Design the support for the battery of a glass lifter. It bridges two frame tubes inside an equipment box.

- Battery: sealed block, 94 mm wide, 151 mm long, 65 mm high, 2.3 kg. It is held down by a removable strap whose M5 screws sit at (±22, ±90) from the centre, the second figure along the battery's length. The strap runs lengthwise over the battery and down both its ends, with 0.8 mm of play at each. There is no room for a spanner behind.
- Tubes: inner faces 235.5 mm apart. Each has two M5 threads, 60 mm apart, whose collars stand 1 mm proud. They lie 17.7 mm above the face on which the battery rests.
- Brackets on both sides leave 111 mm of width.
- Behind, a moving rubber pad comes within 9.5 mm of the battery's resting face at rest, and can move up to 5 mm nearer.
- The lifter is turned and tilted, so the battery pulls in every direction, with jolts from transport.
- Damp air. Low mass. 300 a year.

The battery will hang sideways and upside down, so the support must box it in as well as carry it. I cut it from 1.9 mm 5052 sheet, which is light, bends well and stands damp.

The floor has four flanges. The two ends are 30 mm high and meet the tubes: over them the tray measures 232.5 mm, 1 mm less than the room between the threads' collars. A tray that filled the whole 233.5 mm would leave nothing for errors in bending and welding, and could jam. The screws draw each end out by the last 0.5 mm. Their 6 mm holes give the M5 screws some play for the welded frame's errors.

The long sides are 14 mm high. They stiffen the floor and leave 98 mm between them, so the 94 mm battery can't slide far. Lengthwise the tray leaves some 39 mm free at each end, and there the strap's legs hold the battery. At 102 mm overall the tray clears the brackets. The flanges stop short of each other at the corners, which lets all four be bent without a notch tearing.

Four 6.4 mm holes take clinch nuts for the strap. They stand only 2 mm behind the floor, clear of the pad, and need no spanner.

The model, in CadQuery:

```python
"""Battery tray: x runs across the battery, y along it. z = 0 is the floor's underside, so the battery rests at z = T_THIN.

RAIL_Z, FRAME_BACK, TRAY_X and TRAY_Y are places on the lifter; TRAY_Y is that of the resting face.
"""

import cadquery as cq

SIDES = (1, -1)
T_THIN = 1.9
RAIL = 44.45
RAIL_Z = 140
FRAME_BACK = 77
RAIL_IN = RAIL_Z - RAIL / 2
RAIL_Y = FRAME_BACK - RAIL / 2
RIVET_NUT = (7, 10, 1, 9.5)
TRAY_X, TRAY_Y, TRAY_WIDTH, TRAY_SIDE, TRAY_END = 243, 72.5, 102, 14, 30
TRAY_GAP = 0.5  # between each end and the threads' collars, for errors in bending and welding; the screws draw it shut
TRAY_HALF = RAIL_IN - RIVET_NUT[2] - TRAY_GAP
TRAY_SCREW_X = (TRAY_X - 30, TRAY_X + 30)
STRAP_SCREWS = [(sx * 22, sz * 90) for sx in SIDES for sz in SIDES]


def folded(plane, half, height, t):
    """Section of a sheet channel, 2 * half wide over its walls, bent at a radius of its thickness."""
    return (
        cq.Workplane(plane)
        .moveTo(-half, height)
        .vLineTo(2 * t)
        .tangentArcPoint((2 * t, -2 * t))
        .hLineTo(half - 2 * t)
        .tangentArcPoint((2 * t, 2 * t))
        .vLineTo(height)
        .hLineTo(half - t)
        .vLineTo(2 * t)
        .tangentArcPoint((-t, -t))
        .hLineTo(-half + 2 * t)
        .tangentArcPoint((-t, t))
        .vLineTo(height)
        .close()
    )


CLINCH = {5: (6.4, 8.7, 2), 6: (8.7, 11, 4)}  # self-clinching nuts: hole, body, height
spots = STRAP_SCREWS
d = CLINCH[5][0]

half, clear = TRAY_WIDTH / 2, 2 * T_THIN
sides = folded("XZ", half, TRAY_SIDE, T_THIN).extrude(TRAY_HALF - 2 * clear, both=True)
ends = folded("YZ", TRAY_HALF, TRAY_END, T_THIN).extrude(half - 2 * clear, both=True)

end_holes = (
    cq.Workplane("XZ")
    .pushPoints([(x - TRAY_X, TRAY_Y + T_THIN - RAIL_Y) for x in TRAY_SCREW_X])
    .circle(6 / 2)
    .extrude(500, both=True)
)
strap_holes = cq.Workplane("XY").pushPoints(spots).circle(d / 2).extrude(500, both=True)

result = sides.union(ends).cut(end_holes).cut(strap_holes)
```
